Side wall of a feed mixer's hopper; it also carries one chain's wheels. 60 a year.

Datum: inner face, at the frame's top, mid-length. Places are (rearward, up) in mm.

- Close the hopper: floor from −1,200 to 280, then a partition rising at 50°; edge at 1,180. A corner post begins at 1,250.
- Mixer shaft, 45 mm, at (990, 1,045), in a flange bearing with M12 bolts 105 square.
- M20 axles at (−1,074, 129), (221, 129) and (−58, 1,045); a fourth slides from −1,060 to −850 at 1,045.
- M10 frame bolts 32 outboard, at −1,075, −430 and 190.
- M8 guard screws on the edge, 25 outboard, at ±280 and ±840.
- A side cover stands 110 outboard. Beyond ±1,100, posts and cables need the space from 45 outboard.
- Loads: 840 kg of feed; chain pull 6.5 kN, or 12.9 kN if a jam loads this chain alone.
- Silage acid.

Feed acid and a large area call for stainless sheet, so the wall is 2.5 mm 304, lasered with every hole and then folded. The holes fix shaft and axles to each other without any marking out.

Its outline follows the floor and then the partition's 50°, so only a narrow edge of sheet reaches into the space behind the slope.

Two outward folds stiffen it. The foot, 53.5 mm wide, takes the frame bolts. The upper shelf reaches the full 110 mm to the side cover, stops the edge bulging under feed, and gives the chain guard a seat. Near both ends the shelf is cut back to 42 mm for posts and cables.

The shaft hole is 58 mm, 6.5 mm clear all round, so the bearing alone locates the shaft. The sliding axle has a slot with 210 mm of travel. Sheet this thin cannot take the chain's pull at a bare hole, so pads are welded on around shaft and axles.

The part in FreeCAD (millimetres):

```python
"""Left wall."""

import FreeCAD as App
import Part
from FreeCAD import Vector
from math import radians, sqrt, tan

HANGER_Y = 1180
BEAM = 80
FRAME_X, FRAME_Y, FRAME_Z, TUBE = 590, 1300, 420, 50
DECK = FRAME_Z + TUBE
DECK_BOLT_X, HOPPER_FEET = 512, (-1075, -430, 190)
POST = 50
PANEL_H = 900
PANEL_Z = 750
RIM_Z = PANEL_Z + PANEL_H
HOPPER_X, HOPPER_END, FOOT_Y, WALL_T, FLOOR_T = 480, -1200, 280, 2.5, 3
FLOOR_Z = DECK + FLOOR_T
SLOPE_ANGLE = 50
GUARD_SCREW_X = 505
GUARD_SCREW_Y = (-840, -280, 280, 840)
RISER_Y = 1115
CHAIN_OFF = 126
LOW_Z, SHAFT_Z = FLOOR_Z + CHAIN_OFF, 1515
TAKE_UP_Y = -860
TAKE_UP = 200
TAKE_UP_BACK = 10
FOOT_IDLER_Y = FOOT_Y - CHAIN_OFF * tan(radians(SLOPE_ANGLE / 2))
SHAFT_Y = FOOT_IDLER_Y + (SHAFT_Z - LOW_Z) / tan(radians(SLOPE_ANGLE))
IDLERS = [(TAKE_UP_Y, SHAFT_Z), (HOPPER_END + CHAIN_OFF, LOW_Z), (FOOT_IDLER_Y, LOW_Z), (-58, SHAFT_Z)]
SHAFT_D = 45
SHAFT_BOLTS = 105
CLEAR = {3: 3.2, 4: 4.5, 5: 5.5, 6: 6.6, 8: 9, 10: 11, 12: 13.5, 16: 17.5, 20: 21}
BEND_R = {1.2: 2, 1.5: 2, 2: 2, 2.5: 3, 3: 4, 4: 5, 6: 9}  # inside radius by thickness
THROUGH = 4 * WALL_T
UP = Vector(0, 0, 1)
BOTH = (-1, 1)


def pair(x, y=0):
    return [(-x, y), (x, y)]


def square(side):
    return [(a * side / 2, b * side / 2) for a in BOTH for b in BOTH]


def shifted(points, dx=0, dy=0):
    return [(x + dx, y + dy) for x, y in points]


def slab(outline, z0, z1):
    points = [Vector(x, y, z0) for x, y in outline]
    return Part.Face(Part.makePolygon(points + points[:1])).extrude(UP * (z1 - z0))


def holes(d, at, way=UP):
    """Cylinders to cut through one sheet, centred on the points."""
    return [Part.makeCylinder(d / 2, THROUGH, Vector(*p) - way * (THROUGH / 2), way) for p in at]


def slot(d, between, x, y):
    """A slot along x to cut through the sheet."""
    r, z = d / 2, -THROUGH / 2
    x0, x1 = x - between / 2, x + between / 2
    a, b = Vector(x0, y - r, z), Vector(x1, y - r, z)
    c, e = Vector(x1, y + r, z), Vector(x0, y + r, z)
    wire = Part.Wire([
        Part.LineSegment(a, b).toShape(),
        Part.Arc(b, Vector(x1 + r, y, z), c).toShape(),
        Part.LineSegment(c, e).toShape(),
        Part.Arc(e, Vector(x0 - r, y, z), a).toShape(),
    ])
    return Part.Face(wire).extrude(UP * THROUGH)


def setback(t):
    """From the outside of a square bend to where the flat ends."""
    return BEND_R[t] + t


def flange(a, b, t, length):
    """Folds a leg of a straight length square up onto the edge a to b of a sheet that lies left of it, from z = 0 to t."""
    start = Vector(*a)
    edge = Vector(*b) - start
    out = edge.cross(UP).normalize()
    r, s = BEND_R[t], setback(t)
    k = sqrt(0.5)

    def at(x, z):
        return start + out * x + UP * z

    section = Part.Wire([
        Part.Arc(at(0, 0), at(s * k, s - s * k), at(s, s)).toShape(),
        Part.LineSegment(at(s, s), at(s, s + length)).toShape(),
        Part.LineSegment(at(s, s + length), at(r, s + length)).toShape(),
        Part.LineSegment(at(r, s + length), at(r, s)).toShape(),
        Part.Arc(at(r, s), at(r * k, s - r * k), at(0, t)).toShape(),
        Part.LineSegment(at(0, t), at(0, 0)).toShape(),
    ])
    return Part.Face(section).extrude(edge)


def make_right_wall():
    back, land, rear = setback(WALL_T), 20, FRAME_Y - POST - 2
    front, top, rise = HOPPER_END - 12, RIM_Z - DECK - back, tan(radians(SLOPE_ANGLE))
    idlers = shifted(IDLERS, 0, -DECK)
    wall = slab([(front, back), (FOOT_Y + land, back), (rear, back + (rear - FOOT_Y - land) * rise), (rear, top), (front, top)], 0, WALL_T)
    foot = flange((HOPPER_FEET[0] - 40, back), (FOOT_Y, back), WALL_T, 48)
    rim = flange((HANGER_Y + BEAM / 2, top), (front, top), WALL_T, FRAME_X - HOPPER_X - back)
    piece = wall.multiFuse([foot, rim]).removeSplitter()

    cuts = [Part.makeBox(400, 40, 158, Vector(x - 200, y - 20, 42)) for x, y in pair(RISER_Y + 185, top)]  # room for uprights and cables
    cuts += holes(CLEAR[10], [(x, 0, DECK_BOLT_X - HOPPER_X) for x in HOPPER_FEET], Vector(0, 1, 0))
    cuts += holes(CLEAR[8], [(x, top + back, GUARD_SCREW_X - HOPPER_X) for x in GUARD_SCREW_Y], Vector(0, 1, 0))
    cuts += holes(CLEAR[20], idlers[1:])
    x, y = idlers[0]
    cuts.append(slot(CLEAR[20], TAKE_UP + TAKE_UP_BACK, x + (TAKE_UP_BACK - TAKE_UP) / 2, y))
    cuts += holes(SHAFT_D + 13, [(SHAFT_Y, SHAFT_Z - DECK)])
    cuts += holes(CLEAR[12], shifted(square(SHAFT_BOLTS), SHAFT_Y, SHAFT_Z - DECK))
    return piece.cut(cuts)


right = make_right_wall()
result = right.mirror(Vector(0, 0, 0), UP)
Part.show(result)
```
